The left aileron of a small radio-controlled plane closes a bay in the wing's trailing edge. Take the middle of the hinge line as datum; the line lies in the upper surface, where a tape 8 mm wide, centred on the line, will carry the aileron.

The bay is 218 mm long. Its front wall stands 0.5 mm ahead of the line and is square to the wing's flat base, while the upper surface falls 8° going aft. The wing beside the bay ends 26.3 mm behind the line; it is about 3.3 mm thick, thinning to 2.6 mm at its trailing edge. A control horn sits underneath, 51 mm inboard of the middle; its spike is 4 mm along the chord, 3 mm wide and 3 mm long, starting 5.5 mm behind the line.

Travel is 20° up and down, with at most 12 mN m of air load. The upper face should look ribbed. We build 30,000 planes a year, with one of these in each.

A 216 mm long plate leaves 1 mm free at each end of the bay. I mould it in foam, because the ribs rule out plain sheet, and make it 3.2 mm thick, close to the wing beside it; the shop's foam fills that.

With the hinge in the upper face, the lower front edge swings toward the wing as the aileron goes down. So the front is blunt for only 1 mm and then leans back, 30° from the bay's wall, which clears the 20° of travel. The blunt edge also gives the mould its parting line and the tape a firm corner.

Thirty shallow flutes at 7 mm pitch make the ribs. They start 5 mm behind the hinge, leaving a smooth band for the tape, and deepen from 0.2 to 0.4 mm toward the trailing edge. A 4.2 x 3.1 mm slot goes right through for the horn's spike, with room for glue.

The part in CadQuery (millimetres):

```python
"""Left aileron."""

import math
import cadquery as cq

GLUE = 0.05
CHORD = 84
NOSE_Z, EDGE = 1.5, 2.6  # height of the leading edge; trailing edges are blunt enough for foam to fill
UPPER = [(0, NOSE_Z), (-1, 3.4), (-4, 5.7), (-10, 8), (-18, 9.3), (-26, 9.5), (-38, 8.8), (-50, 7.4)]  # straight from here aft
AILERON_X = -58
AILERON_IN = 45
AILERON_OUT = 261
AILERON_T = 3.2
HINGE_GAP, HINGE_LAND, BEVEL = 0.5, 1, 30  # each side of a hinge line; blunt edge; relief angle
RIB_PITCH, RIB_R, RIB_DEPTH, RIB_START = 7, 1.5, 0.4, 5  # corrugation of ailerons and elevator
SPIKE_X = (-9.5, -5.5)
SPIKE_W = 3
AILERON_HORN_Y = 102


def cos(angle):
    return math.cos(math.radians(angle))


def tan(angle):
    return math.tan(math.radians(angle))


AFT_SLOPE = math.degrees(math.atan2(UPPER[-1][1] - EDGE, UPPER[-1][0] + CHORD))
AILERON_MID = (AILERON_IN + AILERON_OUT) / 2


def corrugation(length):
    """One flute, running aft from the origin and widening towards the trailing edge."""
    cone = cq.Solid.makeCone(RIB_R - RIB_DEPTH / 2, RIB_R, length)
    return cone.rotate(cq.Vector(0, 0, 0), cq.Vector(0, 1, 0), -90)


def horn_slot():
    return (
        cq.Workplane("XY")
        .center((SPIKE_X[0] + SPIKE_X[1]) / 2, 0)
        .rect(SPIKE_X[1] - SPIKE_X[0] + 0.2, SPIKE_W + 2 * GLUE)
        .extrude(2 * AILERON_T, both=True)
    )


chord, length = (CHORD + AILERON_X) / cos(AFT_SLOPE), AILERON_OUT - AILERON_IN
count = int(length / RIB_PITCH)

flap = (
    cq.Workplane("XZ")
    .polyline([
        (-HINGE_GAP, 0),
        (-chord, 0),
        (-chord, -AILERON_T),
        (-HINGE_GAP - (AILERON_T - HINGE_LAND) * tan(BEVEL + AFT_SLOPE), -AILERON_T),
        (-HINGE_GAP, -HINGE_LAND),
    ])
    .close()
    .extrude(length / 2, both=True)
)

flute = corrugation(chord + 1 - RIB_START)
flutes = (
    cq.Workplane("XY", origin=(-RIB_START, 0, RIB_R - RIB_DEPTH))
    .rarray(1, RIB_PITCH, 1, count)
    .eachpoint(lambda loc: flute.moved(loc))
)

result = flap.cut(flutes).cut(horn_slot().translate((0, AILERON_HORN_Y - AILERON_MID, 0)))
```
